Inside a turbo pump's drum stands a part that holds motor and upper bearing at 51,000 rpm, in vacuum. Datum: face bolted up against the pump's base; z up, mm.

- Base: hole 56 across, 7 deep; four M5 on 92, at 45°. Its seal ring, on 64.5, presses on this part.
- Bearing: 32 x 9, underside at z 64, floating on two O-rings 31.5 x 1.5 with 0.1 of end play.
- Bearing cover on top: 52 across, four M3 on 43. The spinning drum starts at z 79.
- Shaft: 20 across below the bearing.
- Motor stator: 46 x 36, top at z 51, glued in from below; its heat leaves through this part.
- Around it: a fixed sleeve of 64 bore; exhaust gas passes between.
- Cap at z -18: spigot 46 x 4, held by the same M5 screws. Its seal ring, on 54.5, presses on this part too.
- Sealed socket toward -x at z -9: flange 35 x 17, two M3 27 apart, O-ring 11 x 1.5.
- 30 a year.

In vacuum the motor's heat can leave only through the metal, so the part is 6061. From the stator's middle to the flange its 5 mm wall resists with 0.25 K per watt; stainless steel would have about ten times that.

It is turned from bar. The second end is held in soft jaws bored to the flange, so that motor and bearing stay in line.

The tube is 55.9 across, which slides into the base and leaves 4 all round for the gas. Inside, the 46 bore ends at a shoulder, 12.9 thick and open to 27 for the shaft. It stops the stator from below and the bearing from above.

The bearing's seat is 32.15 across and 9.1 deep. Two grooves of 34.5 squeeze the O-rings by about a sixth, so that they carry the ring without metal contact.

The flange, 106 across, is 18 high to take the socket's 17. It has a milled flat with a seal groove, and a 9 mm hole for the leads.

The part in FreeCAD (millimetres):

```python
"""Turbo column. z = 0 is the pump's inlet flange, 176 above the face that bolts against the base."""

import math

import FreeCAD as App
import Part
from FreeCAD import Vector

RIGHT = Vector(1, 0, 0)
UP = Vector(0, 0, 1)
DOWN = Vector(0, 0, -1)
SIDES = (-1, 1)
PITCH = {3: 0.5, 4: 0.7, 5: 0.8, 6: 1, 8: 1.25, 10: 1.5, 16: 2}
CLEAR = {3: 3.4, 4: 4.5, 5: 5.5, 6: 6.6, 8: 9, 10: 11}
GROOVE = {1.5: (2.2, 1.1), 2: (2.7, 1.5), 2.5: (3.3, 1.9), 4: (5, 3)}  # face groove for each O-ring cord: width, depth
BASE_NECK = 106
BASE_END = -176
COLUMN_D = 56
COLUMN_TOP = -103
COLUMN_END = -194
COLUMN_CIRCLE = 92
KEEP_CIRCLE = 43
SHOULDER_D = 27
SOCKET_FLAT = 50
SOCKET_Z = -185
SOCKET_SCREWS = 27
SOCKET_GROOVE = 13.2
LEAD_HOLE = 9
BALL_D = 32
BEARING_ZS = (-112, -184)
BALL_SEAT, BALL_FLOAT = BALL_D + 0.15, 0.1  # each outer ring floats in two O-rings, which damp the rotor through its two slow criticals
DAMPER_D, DAMPER_W, DAMPER_ZS = 34.5, 2.1, (2.5, 6.5)
COIL_D = 46
COIL_TOP = -125


def circle_of(d, count, z, start=0):
    angles = [math.radians(start + k * 360 / count) for k in range(count)]
    return [Vector(d / 2 * math.cos(a), d / 2 * math.sin(a), z) for a in angles]


def half_section(*points):
    """The face of a turned piece, from (radius, z) points."""
    corners = [Vector(r, 0, z) for r, z in points]
    return Part.Face(Part.makePolygon(corners + corners[:1]))


def rod(d, low, high):
    return Part.makeCylinder(d / 2, high - low, Vector(0, 0, low))


def bore(point, way, d, depth):
    """A blind hole from the point along way."""
    return Part.makeCylinder(d / 2, depth, point, way)


def tapped(point, way, d, depth):
    """A blind thread, with the core hole running on below it."""
    pitch = PITCH[d]
    return [bore(point, way, d, depth),
            bore(point, way, round(d - pitch, 1), depth + 2 * pitch)]


def face_groove(point, way, middle, cord):
    """An O-ring groove around the point, sunk along way."""
    width, depth = GROOVE[cord]
    return bore(point, way, middle + width, depth).cut(bore(point, way, middle - width, depth))


TURBO_SOCKET = Vector(-SOCKET_FLAT, 0, SOCKET_Z)
COLUMN_SCREWS = circle_of(COLUMN_CIRCLE, 4, BASE_END, 45)


def damper_grooves(bearing_z):
    return [rod(DAMPER_D, bearing_z + z - DAMPER_W / 2, bearing_z + z + DAMPER_W / 2) for z in DAMPER_ZS]


outside, seat = COLUMN_D / 2 - 0.04, BEARING_ZS[0] - BALL_FLOAT
column = half_section((BALL_SEAT / 2 + 0.5, COLUMN_TOP), (outside - 1, COLUMN_TOP), (outside, COLUMN_TOP - 1), (outside, BASE_END),
                      (BASE_NECK / 2, BASE_END), (BASE_NECK / 2, COLUMN_END), (COIL_D / 2, COLUMN_END), (COIL_D / 2, COIL_TOP),
                      (SHOULDER_D / 2, COIL_TOP), (SHOULDER_D / 2, seat), (BALL_SEAT / 2, seat),
                      (BALL_SEAT / 2, COLUMN_TOP - 0.5)).revolve(Vector(0, 0, 0), UP, 360)

cuts = damper_grooves(BEARING_ZS[0])
for point in circle_of(KEEP_CIRCLE, 4, COLUMN_TOP):
    cuts += tapped(point, DOWN, 3, 8)
for point in COLUMN_SCREWS:
    cuts.append(bore(point, DOWN, CLEAR[5], BASE_END - COLUMN_END))
cuts.append(Part.makeBox(5, 50, 30, TURBO_SOCKET + Vector(-5, -25, -15)))
cuts.append(bore(TURBO_SOCKET, RIGHT, LEAD_HOLE, 30))  # for the motor's leads
for side in SIDES:
    cuts += tapped(TURBO_SOCKET + Vector(0, side * SOCKET_SCREWS / 2, 0), RIGHT, 3, 9.5)
cuts.append(face_groove(TURBO_SOCKET, RIGHT, SOCKET_GROOVE, 1.5))

result = column.cut(cuts)
Part.show(result)
```
